For the child lock of a rear door latch we need a lever that a parent turns by finger. It lifts or lowers an arm behind a steel plate.

Pivot (origin): a 6 mm journal, 2.2 mm long. Depths are measured back from the lever's rear face. The plate lies from 0.1 to 2.1 mm; the arm, with a slot 5.3 mm wide, from 4.3 to 6.3 mm. The plate has its own slot, 5.6 mm wide on a 10 mm radius, with end centres at +14.6° and -14.6°. It ends the lever's 32° swing. The lever starts at the positive end.

The finger reaches it 32 mm from the pivot, 22.5 mm deep, beyond the plate's edge at x = 22.5. Expect 50 N there from a rough hand. A toggle spring of 1.2 mm wire hooks in at (4.8, -9.9).

180,000 a year; damp; -40 to 80 °C.

The lever needs a long handle and a finger, both standing off a thin plate. In sheet steel that means two riveted pins; as a zinc die casting it is one piece, and 180,000 a year pays for the die.

The plate is 2 mm thick, 3 mm toward the handle, with a hub of 6 mm radius and a 6.15 mm bore. The finger is 5 mm in diameter and 7.2 mm long. It passes through the steel plate's slot, which stops it at both ends, and reaches 0.9 mm beyond the arm. Over 32° it travels 2 × 10 × sin 16° = 5.5 mm and takes the arm along.

The handle is a blade of 6.8 × 3.4 mm, 22.5 mm long. At 50 N on its tip it bends at about 97 MPa. A sharp root could crack in the cold, so it has a 0.5 mm radius. The twist in the arm that carries it is the tighter point: 2 mm thick throughout, it would see about 130 MPa of shear. Zinc yields at about that at 20 °C and sooner at 80 °C, so such an arm could stay twisted. It therefore grows to 3 mm, on its front face and from 16 mm off the pivot outward, clear of the spring. The step is rounded like the handle's root. That leaves about 65 MPa there and 95 MPa in the 2 mm part, a thin margin in the heat. I still want it tested, at 80 °C.

Finger and handle stand on the same face and are drafted, so the die parts there in one plane. A 2.2 mm hole takes the spring. The casting is tumbled and passivated.

CAD program (FreeCAD, mm):

```python
"""Child lever."""

import FreeCAD as App
import Part
from FreeCAD import Vector
from math import acos, atan2, cos, degrees, dist, radians, sin, tan


def polar(r, angle, centre=(0, 0)):
    return centre[0] + r * cos(radians(angle)), centre[1] + r * sin(radians(angle))


sheet = 2
draft = 1
end_play = 0.2
bore_play = 0.15
child_swing = 32
carrier_x = 25.5
hub_r = 6
eye_d = 2.2
thick, thin_reach = 3, 16  # the plate is thicker from thin_reach outward, clear of the spring
root_r = 0.5  # zinc cracks at sharp inner corners in the cold
finger_reach, finger_d, handle_reach, handle_x = 10, 5, 32, 48  # the handle is handle_x - carrier_x long
lever_x = carrier_x + sheet + end_play / 2
arm_x = lever_x + sheet + end_play / 2
pivot_d = 6
child_eye_reach, child_eye_angle = 11, 80


def belt(*circles):
    """A wire of tangents laid anticlockwise round circles (x, y, radius); a negative radius is a hollow."""
    lines = []
    for a, b in zip(circles, circles[1:] + circles[:1]):
        normal = degrees(atan2(b[1] - a[1], b[0] - a[0]) - acos((a[2] - b[2]) / dist(a[:2], b[:2])))
        lines.append((Vector(*polar(a[2], normal, a)), Vector(*polar(b[2], normal, b)), normal))
    edges = []
    for circle, ends, following in zip(circles[1:] + circles[:1], lines, lines[1:] + lines[:1]):
        bend = (following[2] - ends[2]) % 360
        if circle[2] < 0:
            bend -= 360
        middle = Vector(*polar(circle[2], ends[2] + bend / 2, circle))
        edges.append(Part.LineSegment(ends[0], ends[1]).toShape())
        edges.append(Part.Arc(ends[1], middle, following[0]).toShape())
    return Part.Wire(edges)


turn = child_swing / 2
finger = polar(finger_reach, turn)
eye = polar(child_eye_reach, turn - child_eye_angle)

thinning = Part.makeBox(2 * thin_reach, 2 * thin_reach, sheet, Vector(-thin_reach, -thin_reach, sheet))
thinning = thinning.makeFillet(root_r, [e for e in thinning.Edges if e.BoundBox.ZMax < sheet + 0.1])
thinning = thinning.rotated(Vector(0, 0, 0), Vector(0, 0, 1), turn)

outline = belt((0, 0, hub_r), (*eye, 3.2), (*polar(14, turn - 48), -4), (*polar(handle_reach, turn), 4))
plate = Part.Face(outline).extrude(Vector(0, 0, thick)).cut(thinning)
pivot_bore = Part.makeCylinder((pivot_d + bore_play) / 2, thick)
eye_bore = Part.makeCylinder(eye_d / 2, thick, Vector(*eye, 0))

finger_length = arm_x + sheet + 1 - carrier_x
finger_pin = Part.makeCone(
    finger_d / 2,
    finger_d / 2 - finger_length * tan(radians(0.5)),
    finger_length,
    Vector(*finger, 0),
    Vector(0, 0, -1),
)


def handle_section(corner_r):
    """The handle's outline, with its corners rounded about the same centres at any height."""
    dx, dy = 6.8 / 2 - 1.2, 3.4 / 2 - 1.2
    return belt(
        (handle_reach - dx, -dy, corner_r),
        (handle_reach + dx, -dy, corner_r),
        (handle_reach + dx, dy, corner_r),
        (handle_reach - dx, dy, corner_r),
    )


handle_length = handle_x - carrier_x
handle_tip = handle_section(1.2 - handle_length * tan(radians(draft))).translated(Vector(0, 0, -handle_length))
handle = Part.makeLoft([handle_section(1.2), handle_tip], True, True)
handle = handle.rotated(Vector(0, 0, 0), Vector(0, 0, 1), turn)

result = plate.cut(pivot_bore).cut(eye_bore).fuse(finger_pin).fuse(handle).removeSplitter()

x, y = polar(handle_reach, turn)
handle_root = App.BoundBox(x - 3.7, y - 3.7, -0.1, x + 3.7, y + 3.7, 0.1)
result = result.makeFillet(root_r, [e for e in result.Edges if handle_root.isInside(e.BoundBox)])
Part.show(result)
```
